- Holds the left door leaf of a courier robot shut: a bolt in the floor rises into it.
- Datum: bolt axis at floor level; x forward, y toward the leaf's hinge.
- Bolt: 8 mm, upright, rising 8 mm above the floor. Drawn in, it is flush, and the keeper sweeps over the floor with the leaf.
- Leaf: 3 mm polycarbonate, lower edge 2 mm above the floor. At the bolt its inner face is 23 mm ahead; it is curved in plan to about 247 mm radius and leans back about 9 degrees as it rises. No holes allowed in it.
- A reed switch beside the bolt must see a magnet, 6 mm across and 3 thick, at y 9.5, facing down close to the floor.
- Someone may tug the leaf forward with 50 N.
- 60 a year.

The leaf curves one way and leans the other, and the keeper has to meet it without screws. That settles the process: sintered PA12 takes the leaf's shape directly, where a milled block would need a surfaced face. It is painted dark like the door.

A pad about 3 mm thick, 35 mm wide and 30 high spreads the bond over some 1,000 mm². From it a block reaches back over the bolt. Its underside clears the floor by 2.2 mm, so the 8 mm stroke leaves 5.8 mm of bolt engaged.

The hole is 9.5 mm with a widened mouth, because a formed leaf never shuts in quite the same place. A tug presses the bolt against the wall behind the hole, and the pull runs round through the hole's sides. The thinner side is 2.75 mm thick and 11.8 high; even if it took the whole pull, that is 50/(2.75 x 11.8) = 1.5 MPa of tension and, with the bolt's axis 6.1 mm from its middle, 50 x 6.1/(11.8 x 2.75²/6) = 21 MPa of bending. Together they are about half of what sintered PA12 bears, and the thicker side takes its share, so the bond matters more than the block. A 6.2 mm pocket beside the hole takes the magnet; it is 2.8 mm deep, so the magnet stands 0.2 mm out of it and clears the floor by 2 mm.

The part in CadQuery (millimetres):

```python
"""Left lower keeper, in the shut leaf's own axes: Z up the hinge line from the ground under the robot, X turned 25 degrees from forward toward the hinge's side.
The brief's datum, the bolt's axis at floor level, lies at x 11.9, y -142.4, z 310."""

import itertools
import math
import cadquery as cq

HALF_LENGTH = 220
END_R = 250
END_X = END_R - HALF_LENGTH
DECK_T = 3
FLOOR_Z, TOP_DECK_Z = 307, 690
FLOOR_TOP = FLOOR_Z + DECK_T
DOOR_X = 119
DOOR_Y = 169
DOOR_Z, DOOR_TOP, DOOR_T = FLOOR_TOP + 2, TOP_DECK_Z - 1.5, 3
DOOR_DRAW = 25
DOOR_HEEL, DOOR_HEEL_ANGLE, DOOR_HEEL_L = (123, -180.7), 24, 21  # the flat strip along the hinged edge of the right leaf
DOOR_KNEE, DOOR_S = (155, -164.5), (150, 100, 50, 0)  # from there its lower edge follows the plan
DOOR_BROW = [(150.5, -162), (155, -135), (157.5, -90), (159, -45), (159.5, 0)]  # x, y of its flatter top edge
LOCK_H = 20
BOLT_D = 8
KEEPER_GAP = 2
KEEPER_W = 12
KEEPER_MAGNET = 19.5
LOWER_LOCK_AT = (190, 35)


def spot(s):
    """The place s along the plan's front end."""
    return END_R * math.cos(s / END_R) - END_X, END_R * math.sin(s / END_R)


def polar(r, degrees, at=(0, 0)):
    return at[0] + r * math.cos(math.radians(degrees)), at[1] + r * math.sin(math.radians(degrees))


def leaf_frame():
    """The right leaf's own axes when it is shut: Z on its hinge, X the way it is formed."""
    return cq.Location(cq.Vector(DOOR_X, -DOOR_Y, 0), cq.Vector(0, 0, 1), -DOOR_DRAW)


def leaf_inside(edge, length, depth, count=40):
    """Points that lie depth under an edge of the leaf, straight behind it along X."""
    points = []
    for k in range(count + 1):
        u = length * k / count
        way = edge.tangentAt(u, mode="parameter")
        points.append(edge.positionAt(u, mode="parameter") - cq.Vector(depth / abs(way.y), 0, 0))
    return points


def leaf_layer(*depths):
    """What lies between two depths under the right leaf's face."""
    # The outer face's lower and upper edge, in the leaf's own axes.
    heel = [polar(DOOR_HEEL_L * k / 3, DOOR_HEEL_ANGLE, DOOR_HEEL) for k in range(4)]
    lower, upper = heel + [DOOR_KNEE] + [spot(-s) for s in DOOR_S], heel + DOOR_BROW
    runs = [0.0, *itertools.accumulate(math.dist(a, b) for a, b in zip(lower, lower[1:]))]
    own = leaf_frame().inverse

    sections = []
    for plan, z in ((lower, DOOR_Z), (upper, DOOR_TOP)):
        places = [cq.Vector(*(own * cq.Location(cq.Vector(x, y, z))).toTuple()[0]) for x, y in plan]
        edge = cq.Edge.makeSpline(places, parameters=runs)
        outer, inner = (leaf_inside(edge, runs[-1], depth) for depth in depths)
        steps = [float(k) for k in range(len(outer))]
        sections.append(
            cq.Wire.assembleEdges(
                [
                    cq.Edge.makeSpline(outer, parameters=steps),
                    cq.Edge.makeLine(outer[-1], inner[-1]),
                    cq.Edge.makeSpline(inner[::-1], parameters=steps),
                    cq.Edge.makeLine(inner[0], outer[0]),
                ]
            )
        )
    return cq.Solid.makeLoft(sections, True)


def make_right_lower_keeper():
    # On the floor at the lock: X along the bolt toward the hinge, Y outward, Z up
    at = cq.Plane(origin=(LOWER_LOCK_AT[0], -LOWER_LOCK_AT[1], FLOOR_TOP), xDir=(0, -1, 0), normal=(0, 0, 1))
    lock = cq.Plane(leaf_frame().inverse * cq.Location(at))
    base = cq.Workplane(lock).workplane(offset=KEEPER_GAP + 0.2)
    mouth = cq.Workplane(lock).workplane(offset=KEEPER_GAP)

    # bonding pad
    pad = (
        base.moveTo(-3, 0)
        .rect(35, 32, centered=False)
        .extrude(32 - KEEPER_GAP - 0.2)
        .intersect(leaf_layer(0, DOOR_T + 3.5))
    )
    body = base.moveTo(2.5, -9.5).rect(23.5, 41.5, centered=False).extrude(KEEPER_W - 0.2)
    keeper = pad.union(body).cut(leaf_layer(-20, DOOR_T + 0.15))

    # bolt hole with its lead-in, and the magnet's seat
    hole_d = BOLT_D + 1.5
    lead_in = cq.Solid.makeCone(
        hole_d / 2 + 0.8,
        hole_d / 2,
        0.8,
        lock.toWorldCoords((LOCK_H / 2, 0, KEEPER_GAP)),
        cq.Vector(0, 0, 1),
    )
    return (
        keeper.cut(mouth.moveTo(LOCK_H / 2, 0).circle(hole_d / 2).extrude(KEEPER_W))
        .cut(lead_in)
        .cut(mouth.moveTo(KEEPER_MAGNET, 0).circle(6.2 / 2).extrude(3))
    )


result = make_right_lower_keeper().mirror("XZ")
```
